Grippers to ISO 9409-1-50-4-M6 bolt to this last piece of a robot arm, which turns with the final joint and carries 20 kg. From the joint's seam, the tool face must lie at 49 mm. The joint offers a Ø67.9 spigot 12 mm high, with an O-ring round the edge of its end, eight conical screw seats at 5.7 mm and a 4 mm locating pin at 4 mm. Behind the tool face there must be room for a Ø56 circuit board that gives off about 4 W, and for two M8 × 1 sockets facing sideways. Dust and splashes must stay out (IP54). We need 150 a year.

The standard fixes the tool side: a Ø63 rim, a Ø31.5 recess 6 mm deep, four M6 threads on Ø50 and a 6 mm pin hole. The rest is a cup, so I turn it from 6061-T6 in two chuckings, then mill and drill it. Aluminium also carries the board's heat away.

The inside is bored Ø68 for the spigot, then Ø60 up to a floor at 36 mm. That leaves 13 mm behind the tool face and 7 mm under the recess. The M6 holes are 10 mm deep and stop 3 mm short of the inside, so no tool screw opens a path for water. Two M2.5 threads in the floor hold the board.

Outside, Ø82 leaves an 11 mm wall for the two socket threads at 19 mm, on opposite sides. Under a socket's 10 mm hexagon the round side falls away by 0.3 mm, which would leave the seal no flat to lie on and could let water in. So each of these threads starts in a Ø12 spot face, 0.5 mm deep, and keeps 10.5 mm of the wall. Eight radial M5 threads at 6 mm take the screws that wedge into the spigot's seats. They lie 0.3 mm nearer the tool than the seats, so the screws draw the flange down onto the spigot's end and its O-ring. A slot clears the locating pin.

The model, in build123d:

```python
"""Tool flange."""

import math
from build123d import *

HAND = 121
J6_SEAM = 72
SEAM_R = {1: 93, 2: 104, 3: 71, 4: 58, 5: 46, 6: 44}
SEAM_GAP = 0.5
BAND_T = 0.6
LEAD_IN = 0.4
PITCH = {2: 0.4, 2.5: 0.45, 3: 0.5, 4: 0.7, 5: 0.8, 6: 1, 8: 1.25, 10: 1.5, 12: 1.75, 24: 3}


class LINK_KEY:
    """The height of the locating pin, and the width of the slot that clears it."""

    z, slot = 4, 5


class SMALL:
    """The end of the joint that carries this flange."""

    spigot, band = 68, 9
    radial, count = 5, 8  # the screws that wedge into the spigot's seats
    spigot_h = band + 3
    radial_z = band - radial / 2 - 0.5


class TOOL:
    """The flange's own sizes."""

    d, face = 82, HAND - J6_SEAM
    rim, rim_h, recess, recess_h, circle = 63, 6, 31.5, 6, 50
    room, floor, board_circle = 60, 36, 42
    socket_z = 19
    socket_seat = (12, 0.5)  # diameter and depth of the spot faces under the sockets' seals


SIZE = {6: SMALL}
DOWN = (Align.CENTER, Align.CENTER, Align.MAX)
FLIP = Rot(180, 0, 0)


def chamfered(corners):
    """An outline (r, z) in which each corner that has a third number is chamfered by it."""
    points = []
    for before, corner, after in zip(corners[-1:] + corners, corners, corners[1:] + corners[:1]):
        if len(corner) == 2:
            points.append(corner)
            continue
        for other in (before, after):
            share = corner[2] / math.dist(corner[:2], other[:2])
            points.append((corner[0] + (other[0] - corner[0]) * share, corner[1] + (other[1] - corner[1]) * share))
    return points


def half_section(corners):
    """The sketch of a turned outline, to be revolved about Z."""
    with BuildSketch(Plane.XZ) as sketch:
        with BuildLine():
            Polyline(chamfered(corners), close=True)
        make_face()
    return sketch.sketch


def polar(r, angle, z=0):
    return Vector(r * math.cos(math.radians(angle)), r * math.sin(math.radians(angle)), z)


def bolt_circle(d, count, z, start=None, down=False):
    """Places on a circle, their z pointing out of the face; they straddle the x axis unless a start is given."""
    start = 180 / count if start is None else start
    return [Pos(polar(d / 2, start + k * 360 / count, z)) * (FLIP if down else Location()) for k in range(count)]


def radial_places(r, count, z, start=0):
    """Places round a cylinder, their z pointing outward."""
    return [Rot(0, 0, start + k * 360 / count) * Pos(r, 0, z) * Rot(0, 90, 0) for k in range(count)]


def plain(places, d, depth, sink=0, ream=False, flat=False):
    return dict(places=places, d=d, depth=depth, sink=sink, ream=ream, flat=flat, tap=0, pitch=0, thread=0)


def tapped(places, d, thread, through=False):
    """Tapped holes; blind ones are drilled three pitches deeper than their thread."""
    depth = thread if through else thread + 3 * PITCH[d]
    return dict(places=places, d=round(d - PITCH[d], 2), depth=depth, sink=0, ream=False, flat=False, tap=d, pitch=PITCH[d], thread=thread)


def fine_tapped(places, d, pitch, thread, depth):
    return dict(places=places, d=d - pitch, depth=depth, sink=0, ream=False, flat=False, tap=d, pitch=pitch, thread=thread)


def drill(*sets):
    """Cuts sets of holes in the piece that is being built."""
    for holes in sets:
        with Locations(*holes["places"]):
            Cylinder(holes["d"] / 2, holes["depth"], align=DOWN, mode=Mode.SUBTRACT)
            if holes["tap"]:
                Cylinder(holes["tap"] / 2, holes["thread"], align=DOWN, mode=Mode.SUBTRACT)
            if holes["sink"]:
                with Locations((0, 0, 0.5)):
                    Cone(1, holes["sink"] / 2 + 0.5, holes["sink"] / 2 - 0.5, align=DOWN, mode=Mode.SUBTRACT)


def link_screw_places(c, r):
    return radial_places(r, c.count, c.radial_z, 180 / c.count)


def nose_holes(joint, frame=Location()):
    c, r = SIZE[joint], (TOOL.d / 2 if joint == 6 else SEAM_R[joint]) - BAND_T
    return tapped([frame * p for p in link_screw_places(c, r)], c.radial, r - c.spigot / 2 + 0.5, through=True)


def key_slot_end(joint):
    """The middle of the round end of the slot that clocks a link on its flange's pin, at the slot's floor."""
    return Pos(SIZE[joint].spigot / 2 + 1, 0, LINK_KEY.z + LINK_KEY.slot / 2)


def key_slot(joint):
    with BuildPart() as slot:
        with BuildSketch(key_slot_end(joint)), Locations((-LINK_KEY.slot / 2, 0)):
            SlotCenterToCenter(LINK_KEY.slot, LINK_KEY.slot)
        extrude(amount=-LINK_KEY.z - LINK_KEY.slot / 2)
    return slot.part


def tool_flange_outline():
    r, c = TOOL.d / 2, SMALL
    return [(0, TOOL.face - TOOL.recess_h), (TOOL.recess / 2, TOOL.face - TOOL.recess_h), (TOOL.recess / 2, TOOL.face, LEAD_IN), (TOOL.rim / 2 - 0.01, TOOL.face, LEAD_IN),
            (TOOL.rim / 2 - 0.01, TOOL.face - TOOL.rim_h), (r - 5, TOOL.face - TOOL.rim_h), (r, TOOL.face - TOOL.rim_h - 14), (r, c.band), (r - BAND_T, c.band),
            (r - BAND_T, SEAM_GAP), (c.spigot / 2, SEAM_GAP, LEAD_IN), (c.spigot / 2, c.spigot_h), (TOOL.room / 2, c.spigot_h), (TOOL.room / 2, TOOL.floor), (0, TOOL.floor)]


def tool_flange_holes():
    seat_d, seat_depth = TOOL.socket_seat
    sockets = radial_places(TOOL.d / 2 - seat_depth, 2, TOOL.socket_z, 90)  # on the floors of the spot faces
    return dict(tool=tapped(bolt_circle(TOOL.circle, 4, TOOL.face), 6, 7), pin=plain(bolt_circle(TOOL.circle, 1, TOOL.face, 0), 6, 7, ream=True),
                board=tapped(bolt_circle(TOOL.board_circle, 2, TOOL.floor, 22.5, down=True), 2.5, 5), screws=nose_holes(6),
                seats=plain([p * Pos(0, 0, 1) for p in sockets], seat_d, 1, flat=True),  # cut from outside the round side
                sockets=fine_tapped(sockets, 8, 1, 11, 11))


with BuildPart() as flange:
    revolve(half_section(tool_flange_outline()), Axis.Z)
    add(key_slot(6), mode=Mode.SUBTRACT)
    drill(*tool_flange_holes().values())

result = flange.part
```
